- Carries eight magnets round a servo motor's shaft and closes their flux; two stand end to end, each 27.5 mm long.
- 40,000 a year.
- Shaft seat: 24.03 mm. A 4 mm wide key in it stands 1.5 mm above the nominal 24 mm seat and runs through both pieces.
- Magnets: 12.6 mm wide with a flat base, 55 mm long, so each spans both pieces. The bases lie 17.5 mm from the axis, evenly spaced, and the edges are 1.8 mm high. They are glued and then bound with tape at 41.6 mm diameter.
- Peak torque is 7.2 N m for the pair; top speed is 4500 r/min.
- The field is steady in the rotor.

A steady field causes little eddy loss here, so the iron can be solid. I press it from steel powder and sinter it: flats, ribs and keyway come out of one die. The short length helps the powder pack evenly.

Eight flats lie 17.5 mm from the axis. Between them stand ribs about 0.8 mm high, which leave 12.75 mm for a 12.6 mm magnet. They place the magnets while the glue cures and stay below their edges, clear of the tape.

Sintering does not hold a press fit, so the bore is reamed to 24 mm, for 0.03 mm of grip. A 0.5 mm lead-in starts it on the shaft. The keyway is 4.04 mm wide and lines up the two pieces' flats. It lies under a rib, where the wall is thickest. Half the peak torque puts 300 N on the key, under 10 MPa on its flank.

CAD program (CadQuery, mm):

```python
"""Rotor core. Half of the rotor's iron. The key clocks it to the other half, and ribs between its flats place the magnets."""

import cadquery as cq

LEAD_IN = 0.5
SHEET_T = 0.5
SHEETS = 110
CORE_L = SHEET_T * SHEETS
CORE_SEAT_D = 24
ROTOR_KEY = (4, 63, 2.5)
KEY_PLAY = 0.04
KEY_ROOM = 0.3
POLES = 8
ROTOR_FLAT = 17.5
ROTOR_RIB_R = 19.4
MAGNET_W = 12.6
MAGNET_PLAY = 0.15
MAGNET_R = 20.8


def keyed_bore(bore, seat, key, length):
    """A bore with the keyway for that seat on +y."""
    width, _, depth = key
    keyway = (
        cq.Workplane("XY")
        .rect(width + KEY_PLAY, seat / 2 - depth + width + KEY_ROOM, centered=(True, False))
        .extrude(length)
    )
    return cq.Workplane("XY").circle(bore / 2).extrude(length).union(keyway)


def bore_lead_in(bore):
    return cq.Workplane(obj=cq.Solid.makeCone(bore / 2 + LEAD_IN, bore / 2 - LEAD_IN, 2 * LEAD_IN))


bore = CORE_SEAT_D

magnets = (
    cq.Workplane("XY")
    .polarArray(ROTOR_FLAT, 180 / POLES, 360, POLES)
    .rect(MAGNET_R - ROTOR_FLAT, MAGNET_W + MAGNET_PLAY, centered=(False, True))
    .extrude(CORE_L / 2)
)

core = (
    cq.Workplane("XY")
    .circle(ROTOR_RIB_R)
    .extrude(CORE_L / 2)
    .cut(magnets)
    .cut(keyed_bore(bore, CORE_SEAT_D, ROTOR_KEY, CORE_L / 2))
    .cut(bore_lead_in(bore))
)

result = core
```
